This mount carries one end of a hand-turned cable drum and brings leads and air tubes into it. Datum: the drum flange's outer face, z outward.

- The drum's 25 mm journal ends at z 25 and has a 6005 bearing (47 x 12) at z 12 to 24. Turning parts reach z 9 outside the journal.
- The side plate's inner face is at z 61. It is 5 mm thick, with a 60.3 mm hole and eight countersunk M5 holes on a 76 mm circle.
- A hollow stem, 18 mm in diameter with a flat, comes out through the journal to z 37. It must not turn.
- A 13 mm cable arrives from the side through an M20 x 1.5 gland. Its cores are joined to those from the stem, by hand, from outside the plate. A 48 mm snap-in cap then shuts the opening.

The load is half of a 30 kg drum, doubled for shocks: 300 N. It works outdoors, in the wet. We build 40 a year.

I turn it from aluminium 6061-T6, 90 mm in diameter, and anodise it black. Bearing seat, stem bore and the pilot in the plate all share one axis, and that suits a lathe.

From the drum side come the bearing seat and its shoulder, then a web from z 26 to 37 bored 18.06 mm for the stem. An M6 set screw through a side hole bears on the stem's flat. Outside the web, a room of 48 mm diameter and 29.5 mm depth gives space to join the cores. A groove 4 mm below its rim takes the cap's bead.

The stem has 0.03 mm of play round it in the web, and its flat, 0.5 mm deep, leaves a channel from the set screw to the room. Left open, they would let water that passes the bearing or enters the set screw's side hole through to the cores. So the stem's bore has a 1.5 mm chamfer at the room's floor, filled with neutral-cure silicone. The stem ends flush with that floor, and a bead laid on top would have only its thin rim to hold to; in the chamfer it also grips the stem's side. The silicone goes in once the screw is tight, is pressed into the gap at the flat, and cures for a day before the cores are joined. Whoever draws the stem out later must cut it away first, and renew it afterwards.

The face at z 61 has eight M5 threads, 12 mm deep, and a 60 mm pilot centres the mount in the plate. The gland's port lies midway between two of these screws, which leaves 2 mm of wall beside its thread. A 26 mm spot face gives its sealing ring a flat on the round side.

The model, in build123d:

```python
"""Far hub mount. The leads and tubes from the stem are joined to the cable in its open room, which a cap then shuts."""

import math
from collections import namedtuple
from build123d import *

DOWN = (0, 0, -1)
PITCH = {2: 0.4, 2.5: 0.45, 3: 0.5, 4: 0.7, 5: 0.8, 6: 1, 8: 1.25}
Bore = namedtuple("Bore", "at way d depth kind through pitch sink", defaults=("plain", True, 0, 0))


def sin(a):
    return math.sin(math.radians(a))


def cos(a):
    return math.cos(math.radians(a))


def polar(r, a, z=0):
    return (r * cos(a), r * sin(a), z)


def around(count, first=0):
    return [first + 360 * k / count for k in range(count)]


def tapped(at, way, d, depth, through=False, pitch=0):
    return Bore(at, way, d, depth, "tapped", through, pitch or PITCH[d])


def pilot_depth(b):
    """How deep the tap drill goes in a blind tapped hole."""
    return b.depth + 2 * b.pitch


def half_section(points):
    """The face to revolve about Z, through (r, z); (r, z, radius) is reached by an arc, counter-clockwise if positive."""
    edges = []
    for a, b in zip(points, points[1:] + points[:1]):
        p, q = Vector(a[0], 0, a[1]), Vector(b[0], 0, b[1])
        if len(b) > 2:
            rise = math.copysign(abs(b[2]) - math.sqrt(max(b[2] ** 2 - (q - p).length ** 2 / 4, 0)), b[2])
            edges.append(Edge.make_three_point_arc(p, (p + q) / 2 + Vector(q.Z - p.Z, 0, p.X - q.X).normalized() * rise, q))
        else:
            edges.append(Edge.make_line(p, q))
    return Face(Wire(edges))


def groove(r, depth, z, width):
    """Four corners of a groove in a wall that is run through toward -z."""
    return [(r, z + width), (r + depth, z + width), (r + depth, z), (r, z)]


def drill(bores):
    """Cuts the holes in the part that is being built."""
    for b in bores:
        r = b.d / 2
        wall = [(b.sink / 2, -1), (b.sink / 2, 0), (r, b.sink / 2 - r)] if b.sink else [(r, -1 if b.through else 0)]
        wall.append((r, b.depth + (0.3 if b.through else 0)))
        if b.kind == "tapped" and not b.through:
            wall += [(r - b.pitch / 2, b.depth), (r - b.pitch / 2, pilot_depth(b))]
        point = 0 if b.through or "flat" in b.kind else wall[-1][0] / math.tan(math.radians(59))
        tool = Solid.revolve(half_section([(0, wall[0][1]), *wall, (0, wall[-1][1] + point)]), 360, Axis.Z)
        add(Plane(b.at, z_dir=b.way) * tool, mode=Mode.SUBTRACT)


INNER = 305
PLATE_T = 5
MOUNT_PILOT, MOUNT_PCD = 60, 76
FLANGE_T = 4
FLANGE_Y = 240
HUB_Y = FLANGE_Y + FLANGE_T
MOUNT_TOP = INNER - HUB_Y
PORT_ANGLE = 157.5
RING_STEM_D = 18
RING_STEM_END = 37
LEAD_ROOM_D = 48
GLAND_Z = 47.5
MOUNT_R, MOUNT_FACE = 45, MOUNT_TOP + PLATE_T + 0.5
MOUNT_BOLTS = [tapped(polar(MOUNT_PCD / 2, a - PORT_ANGLE, MOUNT_TOP), DOWN, 5, 12) for a in around(8)]


def mount_section(inside):
    """Round the seat of a 6005 bearing; inside runs from the outer face toward it."""
    return [(24, 11.5), (MOUNT_R - 1, 11.5), (MOUNT_R, 12.5), (MOUNT_R, MOUNT_TOP), (MOUNT_PILOT / 2, MOUNT_TOP), (MOUNT_PILOT / 2, MOUNT_FACE - 0.5),
            (MOUNT_PILOT / 2 - 0.5, MOUNT_FACE), *inside, (17.5, 26), (17.5, 24), (23.49, 24), (23.49, 12)]


def spot_face(z, d, depth):
    """A flat for a sealing ring on a mount's round side."""
    return Bore((MOUNT_R, 0, z), (-1, 0, 0), d, depth, "flat", False)


RING_STEM_R, CAP_BEAD_Z, SEALANT_W = RING_STEM_D / 2, -4, 1.5  # a chamfer round the stem's end is filled with silicone, which keeps water out of the room
FAR_MOUNT = mount_section([(LEAD_ROOM_D / 2 + 0.5, MOUNT_FACE), (LEAD_ROOM_D / 2, MOUNT_FACE - 0.5), *groove(LEAD_ROOM_D / 2, 0.5, MOUNT_FACE + CAP_BEAD_Z - 2, 2),
                           (LEAD_ROOM_D / 2, RING_STEM_END), (RING_STEM_R + 0.03 + SEALANT_W, RING_STEM_END), (RING_STEM_R + 0.03, RING_STEM_END - SEALANT_W), (RING_STEM_R + 0.03, 27), (RING_STEM_R + 0.6, 26)])
GLAND_FACE = spot_face(GLAND_Z, 26, 2)
GLAND_PORT, STEM_LOCK = tapped((MOUNT_R - GLAND_FACE.depth, 0, GLAND_Z), (-1, 0, 0), 20, 22, True, 1.5), tapped((-21, 0, 31.5), (1, 0, 0), 6, 13, True)
FAR_MOUNT_LOCK = [Bore((-MOUNT_R, *STEM_LOCK.at[1:]), STEM_LOCK.way, 7, MOUNT_R + STEM_LOCK.at[0], through=False), STEM_LOCK]
section = FAR_MOUNT
holes = MOUNT_BOLTS + [GLAND_FACE, GLAND_PORT] + FAR_MOUNT_LOCK

with BuildPart() as p:
    revolve(half_section(section), Axis.Z)
    drill(holes)

result = p.part
```
